- Plain bearing for a toy robot's leg, and the part seen between pelvis and thigh. Positions run inward along the hip axis from the thigh's middle plane.
- Shaft: an acetal journal, 13.9 mm across at 8.5 mm and widening by 0.5° a side to a gear face at 16.85 mm.
- Thigh: a flat face at 8.5 mm, in a recess 23 mm across, turns with the shaft.
- Pelvis: two halves close on this part from front and back. Their wall, 14.3 to 15.8 mm, has a 16.14 mm bore, with 18.1 mm counterbores on both sides. A second bearing, 8 mm across at 20.7 to 22.5 mm, carries the shaft's end beyond the gear.
- The part must stay in its place in the pelvis and take end thrust both ways.
- Load: up to 29 N from the gear, at 18.6 mm, plus the 5.8 N weight of the robot, which on one foot acts 13 mm outward of the thigh's middle plane; ±35° at 368°/s.
- 60,000 a year, two per robot.

This bush has to stay in a split wall while an acetal shaft turns in it. PC-ABS is a different plastic from the shaft, so the pair runs dry, and it is stiff enough for a thin ring.

A 16.1 mm groove between two flanges lets the pelvis halves trap the bush as they close, with 0.04 mm of room and no screw or glue. The bush is 8.05 mm long, which leaves 0.15 mm to the thigh at one end and 0.15 mm to the gear at the other. Those two end faces take the thrust.

The bore follows the shaft's taper with 0.08 mm of play a side. The weight acts 34 mm from the second bearing and the bush sits 9 mm from it, so the bush carries 5.8 N × 34 / 9 = 22 N. The gear lies between the two, 3 mm from the second bearing, and loads the bush with 29 N × 3 / 9 = 10 N. Even if both add up, the pressure is only 32 N / (14 × 8 mm) = 0.3 MPa. The thinnest wall, under the groove, is just under 1 mm, but the pelvis backs it there.

The part lies on its side in the mould so that the groove draws, and a slide forms the bore.

CAD program (CadQuery, mm):

```python
"""Hip core. The dark drum between pelvis and thigh is the hip's bush. The pelvis's halves close on its groove, and its two ends take the thrust.
z = 0 is the thigh's middle plane and z points outward, so positions inward along the hip axis are negative here."""

import math
import cadquery as cq

RUN = 0.15  # gap at each end, to the thigh and to the gear
HIP_SEAT = -8.5
CROTCH_SIDE = -14.3
HIP_JOURNAL = 14
CORE_D, CORE_NECK_D, CORE_GROOVE, CORE_FLANGE, CORE_PLAY = 18, 16.1, 1.5, 0.9, 0.16
HIP_THRUST = CROTCH_SIDE - CORE_GROOVE - CORE_FLANGE


def post(d, z0, z1, draft):
    """A round of diameter d at z0, which grows by the draft toward z1."""
    height = abs(z1 - z0)
    end_radius = d / 2 + height * math.tan(math.radians(draft))
    return cq.Workplane(obj=cq.Solid.makeCone(d / 2, end_radius, height, cq.Vector(0, 0, z0), cq.Vector(0, 0, z1 - z0)))


def hip_journal(play=0.0):
    return post(HIP_JOURNAL - 0.1 + play, HIP_SEAT, HIP_THRUST - RUN, 0.5)


r, neck, flange = CORE_D / 2, CORE_NECK_D / 2, CROTCH_SIDE - CORE_GROOVE
core = (
    cq.Workplane("XZ")
    .polyline([(0, HIP_THRUST), (r - 0.1, HIP_THRUST), (r - 0.1, flange - 0.05), (neck, flange), (neck, CROTCH_SIDE), (r, CROTCH_SIDE + 0.05),
               (r - 0.1, HIP_SEAT - RUN), (0, HIP_SEAT - RUN)])
    .close()
    .revolve(360, (0, 0, 0), (0, 1, 0))
    .faces(">Z").edges().fillet(0.5)
    .cut(hip_journal(CORE_PLAY))
)

result = core
```
